Closes the end of a pallet shuttle's lifting deck. x runs across from the middle, y toward the end, z up from the rail.

- Joins a deck of 2 mm steel sheet. Its top is at z = 141 beyond x = ±315 and at 133 within ±294, with ramps between.
- The deck's end face is at y = 530; its sides are at x = ±485.
- Rounded corner pieces of 22 mm radius fill both corners.
- Below it stands a fixed end panel. Its top edge is at z = 111, dipping to 101.5 within x = ±250, with slopes out to ±264. The deck comes down over it and should leave a 2 mm seam.
- Splinters or film hanging as low as z = 125 must be pushed up, not caught.
- Carries no pallet load. Painted, with no visible joints.
- 400 a year; no press dies.

Hanging splinters call for a slope that begins below 125 mm. I let the nose fall at 24° from y = 485, so it meets the end face at z = 121 and anything above that rides up.

From there the sheet turns down into a skirt. One bend makes the whole piece, and a laser and a brake are all the tooling it needs. It is 2 mm DC01, like the deck, which welds well to its own thickness.

The upper edge follows the deck. Where the deck lies 8 mm lower, the slope meets it 18 mm further out, so the blank has a wide shallow recess with slanting ends. The corners are cut away square for the rounded pieces.

The skirt's lower edge copies the panel 2 mm higher: 103.5 in the middle and 113 outside. The creases are TIG-welded and ground flush before painting.

CAD program (OpenSCAD, mm):

```openscad
// Deck nose.

$fn = 96;

HALF_WIDTH = 485;
HALF_LENGTH = 530;
CORNER_R = 22;
CORNER_X = HALF_WIDTH - CORNER_R;
CORNER_Y = HALF_LENGTH - CORNER_R;
SKIN = 2;
SKIN_BEND = 1;
DECK_GAP = 2;
SHOULDER_Z = 141;
TROUGH_Z = 133;
RAMP_FOOT = 294;
RAMP_HEAD = 315;
CREASE_Y = 485;
NOSE_SLOPE = 24;
END_SEAM_Z = 111;
DIP_SEAM_Z = 101.5;
END_SEAM_DIP = [250, 264];
eps = 0.01;

SLOPE = tan(NOSE_SLOPE);
NOSE_DROP = SKIN / cos(NOSE_SLOPE);
RAMP_INSET = SKIN * tan(atan2(SHOULDER_Z - TROUGH_Z, RAMP_HEAD - RAMP_FOOT) / 2);

// The points of a right half, followed by their mirror images.
function symmetric(half) =
    concat(half, [for (i = [len(half) - 1 : -1 : 0]) [-half[i].x, half[i].y]]);

function arc(centre, r, from, to, steps = 24) =
    [for (i = [0 : steps]) let (a = from + (to - from) * i / steps)
        centre + r * [cos(a), sin(a)]];

function nose_height(y) = SHOULDER_Z - (y - CREASE_Y) * SLOPE;

// Where the underside of the deck at that level meets the underside of the nose.
function crease(level) = CREASE_Y + (SHOULDER_Z - NOSE_DROP - level + SKIN) / SLOPE;

CREASE = [
    [RAMP_HEAD + RAMP_INSET, crease(SHOULDER_Z)],
    [RAMP_FOOT + RAMP_INSET, crease(TROUGH_Z)]
];

back = CREASE_Y - 5;

// of a point on the underside
function down_slope(y) = (y - CREASE_Y) / cos(NOSE_SLOPE) + SKIN * SLOPE;

// The section of the bent sheet, with y across and z up.
module bent_section() {
    outer_r = SKIN_BEND + SKIN;
    normal = 90 - NOSE_SLOPE;
    bend_y = HALF_LENGTH - outer_r;
    bend = [bend_y, nose_height(bend_y) - outer_r / cos(NOSE_SLOPE)];
    start = [back, nose_height(back)];
    foot = DIP_SEAM_Z + DECK_GAP;
    polygon(concat(
        [start],
        arc(bend, outer_r, normal, 0),
        [[HALF_LENGTH, foot], [HALF_LENGTH - SKIN, foot]],
        arc(bend, SKIN_BEND, 0, normal),
        [start - SKIN * [cos(normal), sin(normal)]]
    ));
}

// The deck's edge and the two corners, cut square to the slope.
module slope_cut() {
    translate([0, CREASE_Y, SHOULDER_Z])
        rotate([-NOSE_SLOPE, 0, 0])
            linear_extrude(60, center = true) {
                polygon(symmetric(concat(
                    [[HALF_WIDTH + eps, -20],
                     [HALF_WIDTH + eps, down_slope(crease(SHOULDER_Z))]],
                    [for (p = CREASE) [p.x, down_slope(p.y)]]
                )));
                for (side = [-1, 1])
                    translate([side * (CORNER_X + 25),
                               (CORNER_Y - CREASE_Y) / cos(NOSE_SLOPE) + 25])
                        square(50, center = true);
            }
}

// The raised seam on either side of the dip.
module seam_cut() {
    step = [
        [END_SEAM_DIP[0], DIP_SEAM_Z + DECK_GAP],
        [END_SEAM_DIP[0], DIP_SEAM_Z + DECK_GAP - eps],
        [HALF_WIDTH + eps, DIP_SEAM_Z + DECK_GAP - eps],
        [HALF_WIDTH + eps, END_SEAM_Z + DECK_GAP],
        [END_SEAM_DIP[1], END_SEAM_Z + DECK_GAP]
    ];
    translate([0, HALF_LENGTH, 0])
        rotate([90, 0, 0])
            linear_extrude(2 * (SKIN + eps), center = true)
                for (side = [0, 1])
                    mirror([side, 0])
                        polygon(step);
}

module nose() {
    difference() {
        rotate([90, 0, 90])
            linear_extrude(2 * HALF_WIDTH, center = true)
                bent_section();
        slope_cut();
        seam_cut();
    }
}

nose();
```
